A cooling coil of 8 mm stainless tube lies in the liquid of a laboratory bath. Its legs are fixed in the floor, 206 mm from the tank's rear wall. That wall needs a holder.

- Five runs of tube pass the wall one above another, 16 mm apart, their centres 10 mm from the wall. Each falls 4 mm over its length of 134 mm.
- The coil weighs about 0.5 kg. It must not sag or rattle against the wall when the bath is carried.
- The coil is in the tank first. The rear wall, with the holder already on it, is then moved straight forward into place.
- A level float of 24 mm diameter slides up and down in front of the holder. Its nearest side is 20 mm from the wall.
- Wall: 1 mm stainless 304. Liquid: water and glycol, -20 to 100 °C.
- One per bath, 1,500 baths a year.

A flat comb does this without a bend. It is laser-cut from 1.5 mm stainless 304 and welded on edge to the rear wall, where it takes hardly any room from the liquid.

It has five slots at 16 mm pitch, open to the front, so all five runs enter together as the wall moves forward. The slots are 8.4 mm wide. The 0.4 mm of play lets the tubes in at their slight slope, which over 1.5 mm of sheet amounts to only 0.04 mm.

The slots end 5.8 mm from the wall, and a tube's rear side lies at 10 - 4 = 6 mm. So the tube can't reach the wall, and the strip behind the slots joins the teeth.

The comb stands out 16 mm. That is 2 mm past the tubes' front sides and still 4 mm short of the float. It is 88 mm high, which leaves a tooth of about 8 mm above the top run and below the bottom one.

The model, in FreeCAD:

```python
"""Coil comb, drawn lying flat: x runs forward from the tank's rear wall, y up from the comb's middle."""

import FreeCAD as App
import Part
from FreeCAD import Vector

THICK = 1.5
TANK_Y = (66, 426)
LAP = 6
COIL_X, COIL_Y, COIL_TOP, COIL_PITCH, COIL_TURNS, LEG_Y, LEG_Z = 67, (76, 224), 392, 16, 4, 272, 150
ACCUMULATOR_L = 115
ACCUMULATOR_Z = 115
LOOP = [(-COIL_X, COIL_Y[0]), (COIL_X, COIL_Y[0]), (COIL_X, COIL_Y[1]), (-COIL_X, COIL_Y[1])]
SPIRAL = [(*LOOP[i % 4], COIL_TOP - i * COIL_PITCH / 4) for i in range(4 * COIL_TURNS + 2)]
EVAPORATOR = ([(-COIL_X, LEG_Y, ACCUMULATOR_Z + ACCUMULATOR_L - LAP - 2), (-COIL_X, LEG_Y, COIL_TOP), *SPIRAL,
               (COIL_X, LEG_Y, SPIRAL[-1][2]), (COIL_X, LEG_Y, LEG_Z)], 8, 0.9, 20)  # fed at its lowest turn; the vapour leaves at the top

reach, slot = COIL_Y[0] - TANK_Y[0], EVAPORATOR[1] + 0.4
width = (COIL_TURNS + 1.5) * COIL_PITCH
comb = Part.makeBox(reach + 6, width, THICK, Vector(0, -width / 2, 0))

# one slot, rounded at its closed end and running out past the open edge
r = slot / 2
a, b = Vector(reach, r, 0), Vector(reach, -r, 0)
c, d = Vector(reach + 12, -r, 0), Vector(reach + 12, r, 0)
outline = Part.Wire([
    Part.Arc(a, Vector(reach - r, 0, 0), b).toShape(),
    Part.makeLine(b, c),
    Part.makeLine(c, d),
    Part.makeLine(d, a),
])
cutter = Part.Face(outline).extrude(Vector(0, 0, THICK))

for i in range(COIL_TURNS + 1):
    comb = comb.cut(cutter.translated(Vector(0, (i - COIL_TURNS / 2) * COIL_PITCH, 0)))

result = comb
Part.show(result)
```
